Two small jaws hold a rivet under a punch and are pushed open by it. They need a holder that hangs below a guide plate. Each machine has two such nozzles, and ten machines are built a year, so 20 holders.

Datum: the punch axis at the plate's underside.
- A guide bush, 14.9 mm in diameter, comes down on the axis and must centre the holder.
- The jaws are 12 mm thick. They turn on 4 mm pins, 12 mm in front of and behind the axis and 9.5 mm down. Their tops are 3.8 mm below the plate and reach 24 mm from the axis. The holder must let each jaw swing open by 3.85 degrees, and stop it there.
- A 6 mm spring stands on each jaw, 19.5 mm from the axis, and presses on the plate with about 7 N.
- M4 screws come through the plate at (10.5, -19) and (-10.5, 19) mm.
- A bar begins 26 mm behind the axis.
- The holder comes off for punch changes.

The jaws need support on both sides, so the holder is a fork: a C45 block of 30 x 50 x 15 mm with a slot 12.2 mm wide, 0.1 mm clear of the jaws on each side. Its 50 mm length stays 1 mm off the bar behind.

The slot leaves a 3 mm roof, 0.8 mm above the jaws. Their outer ends rise by that much in 3.85 degrees, so the roof is their stop. A reamed 15 mm hole on the axis fits over the bush and centres the fork each time it is refitted. Two 6.4 mm holes let the springs through to the plate.

Each cheek is 8.9 mm thick, enough for an M4 thread through its full height. The pin holes are reamed 0.03 mm under size, so the pins stay in by press fit. I drill and ream the solid block first, then turn it over and mill the slot. The pin holes are reamed through both cheeks in a jig, which keeps them in line.

The part in CadQuery (millimetres):

```python
"""Jaw holder. A fork that hangs from z = 0."""

import cadquery as cq

LEAD_IN = 0.3
TIGHT = 0.03
HEAD_T = 15
CARRIER_H = 194
GUIDE_H = CARRIER_H + HEAD_T / 2
BUSH_TAIL = 15
SEAT_H = 143
JAW_W = 12
JAW_PIVOT_Y = 12
JAW_PIVOT_Z = 49
JAW_PIN = 4
JAW_SPRING_Y = 19.5
JAW_HOLDER_W, JAW_HOLDER_D, JAW_ROOF, JAW_HOLDER_SCREWS = 30, 50, 3, ((10.5, -19), (-10.5, 19))
JAW_POCKET = 6.4

pivot_z = SEAT_H + JAW_PIVOT_Z - GUIDE_H

slot = (
    cq.Workplane("XY", origin=(0, 0, -HEAD_T))
    .rect(JAW_W + 0.2, JAW_HOLDER_D)
    .extrude(HEAD_T - JAW_ROOF)
)

holder = (
    cq.Workplane("XY", origin=(0, 0, -HEAD_T))
    .rect(JAW_HOLDER_W, JAW_HOLDER_D)
    .extrude(HEAD_T)
    .cut(slot)
)

# Bush bore with its lead-in
holder = (
    holder.faces(">Z").workplane(origin=(0, 0, 0))
    .hole(BUSH_TAIL)
    .faces(">Z").edges("%CIRCLE").chamfer(LEAD_IN)
)

# Spring pockets through the roof, and threads at their major diameter
holder = (
    holder.faces(">Z").workplane(origin=(0, 0, 0))
    .pushPoints([(0, -JAW_SPRING_Y), (0, JAW_SPRING_Y)])
    .hole(JAW_POCKET, JAW_ROOF)
    .faces(">Z").workplane(origin=(0, 0, 0))
    .pushPoints(JAW_HOLDER_SCREWS)
    .hole(4)
)

# Jaw pivot pins, reamed from the right
holder = (
    holder.faces(">X").workplane(origin=(0, 0, 0))
    .pushPoints([(-JAW_PIVOT_Y, pivot_z), (JAW_PIVOT_Y, pivot_z)])
    .hole(JAW_PIN - TIGHT)
    .faces(">X").edges("%CIRCLE").chamfer(LEAD_IN)
)

result = holder
```
